Six rollers at the front of a stone router help to push slabs in. Each turns on a pin held in a steel fork, and that pin is the task.

Measure from the outer face of one fork ear. The fork is 48 mm wide outside, its ears are 4 mm thick, and their holes are 10.2 mm. The acetal roller between them has a hub 39 mm long with a 10 mm reamed bore, and it turns directly on the pin.

A 500 kg slab may rest on only three of the six, which puts 1635 N on each. Rollers turn slowly and seldom, but stand in water and stone dust. A worn roller must be changed on site with simple tools. The need is 1200 a year.

Rust would seize the roller, so the pin is turned from stainless 304 bar and tumbled. It needs no coating that the dust could wear off.

Its diameter is 9.9 mm, which leaves 0.1 mm in the roller's bore for turning. The load is spread over the 39 mm hub and carried by ears 44 mm apart, centre to centre. That gives 817 × (22 − 9.75) = 10.0 N m, or 105 MPa in the pin.

A head of 14 × 3 mm stops it at one ear. At the other end a groove, 8 mm in diameter and 1.1 mm wide, takes a standard E-clip, which a screwdriver pushes off. The groove starts 48.5 mm from the head, so the clip has 0.5 mm of play beyond the 48 mm fork and goes on easily. The pin ends 3.4 mm past the groove, enough metal to back the clip, with a 0.5 mm chamfer to find the holes.

CAD program (build123d, mm):

```python
"""Roller pin."""

from functools import cache
from build123d import *

FORK_W = 48
PIN_D, PIN_HEAD, PIN_L, CLIP_PLAY, CLIP_GROOVE = 9.9, (14, 3), FORK_W + 5, 0.5, (8, 1.1)  # groove for an E-clip to DIN 6799


def span(x0, x1, y0, y1, mode=Mode.ADD):
    """A rectangle between limits, in the sketch being drawn."""
    with Locations(((x0 + x1) / 2, (y0 + y1) / 2)):
        Rectangle(abs(x1 - x0), abs(y1 - y0), mode=mode)


def outline(*corners, mode=Mode.ADD):
    """A polygon through the corners, in the sketch being drawn."""
    area = sum(a[0] * b[1] - a[1] * b[0] for a, b in zip(corners, corners[1:] + corners[:1]))
    Polygon(*(corners if area > 0 else corners[::-1]), align=None, mode=mode)


CLIP_AT = FORK_W + CLIP_PLAY


@cache
def make_roller_pin():
    with BuildPart() as pin:
        with BuildSketch(Plane.XZ):
            span(0, PIN_HEAD[0] / 2, -PIN_HEAD[1], 0)
            outline((0, 0), (PIN_D / 2, 0), (PIN_D / 2, PIN_L - 0.5), (PIN_D / 2 - 0.5, PIN_L), (0, PIN_L))
            span(CLIP_GROOVE[0] / 2, PIN_D, CLIP_AT, CLIP_AT + CLIP_GROOVE[1], Mode.SUBTRACT)
        revolve(axis=Axis.Z)
    return pin.part


result = make_roller_pin()
```
